Each of the two guide shafts in a disk drive lies at its front end in an open notch. A holder must keep it down there without play, and come off for service.

Datum: the holder's screw hole, on the floor.

- Floor: M2 thread at the datum; the screw has a 5 mm washer.
- Shaft: 2.47 mm across, parallel to x, axis at y 6, z 2.8.
- Lifting load on the shaft: about 1 N.
- The carriage that slides on the shaft comes from the rear, and on one shaft it uses the holder's rear edge, at x 2.5, as its end stop, with about 0.8 N.
- The same piece must serve both shafts.
- Dry indoor air, 5 to 50 °C.
- 600,000 a year.

A rigid clamp would need close heights to hold without play. A springy one does not care, so I make this a Z of stainless spring strip, 0.15 mm thick and stamped.

The foot lies under the screw. A riser stands at y 3.7, about 1 mm clear of the shaft, and the top reaches over the shaft and 1.6 mm past its axis. The top's underside is drawn at z 4.04, just on the shaft. The free arm must slope down by 12 degrees after springback, with the lower bend square. Hard strip at this radius springs back by some 13 degrees, so in the tool I overbend the upper bend by 25 to 30 degrees, and set the exact angle by measuring the free piece. The free arm would then sit about 0.3 mm lower than the shaft's top; at about 8 N/mm, fitting it loads the spring to a little over 2 N, twice the lifting load.

The strip is 5 mm wide, centred on the screw, which puts its rear edge at the carriage's stop. The bends have a 0.9 mm inside radius, six thicknesses, so hard strip does not crack, and the lower one begins just outside the washer. The hole is 2.2 mm.

CAD program (CadQuery, mm):

```python
"""Front shaft holder."""

import cadquery as cq

CLEAR = {2: 2.2, 2.5: 2.7}  # clearance holes for M2 and M2.5
FLOOR = 12.4
SHAFT_D = 2.47
SHAFT_Z = 15.2
CLIP_T, CLIP_R = 0.15, 0.9
HOLDER_W = 5
HOLDER_OFFSET = 6

riser, top = 3.7, SHAFT_Z + SHAFT_D / 2 - FLOOR
root, tip = -2.6, HOLDER_OFFSET + 1.6
bend = CLIP_T + CLIP_R  # outer radius of the bends

# The bent sheet, seen from the side
holder = (
    cq.Workplane("YZ")
    .moveTo(root, 0)
    .lineTo(riser - bend, 0)
    .tangentArcPoint((riser, bend), relative=False)
    .lineTo(riser, top - CLIP_R)
    .tangentArcPoint((riser + CLIP_R, top), relative=False)
    .lineTo(tip, top)
    .lineTo(tip, top + CLIP_T)
    .lineTo(riser + CLIP_R, top + CLIP_T)
    .tangentArcPoint((riser - CLIP_T, top - CLIP_R), relative=False)
    .lineTo(riser - CLIP_T, bend)
    .tangentArcPoint((riser - bend, CLIP_T), relative=False)
    .lineTo(root, CLIP_T)
    .close()
    .extrude(HOLDER_W / 2, both=True)
)

# Rounded corners at the tips of both tabs
holder = holder.edges("|Z").edges("<Y or >Y").fillet(1)

# Screw hole
holder = holder.cut(cq.Workplane("XY").circle(CLEAR[2] / 2).extrude(CLIP_T))

result = holder
```
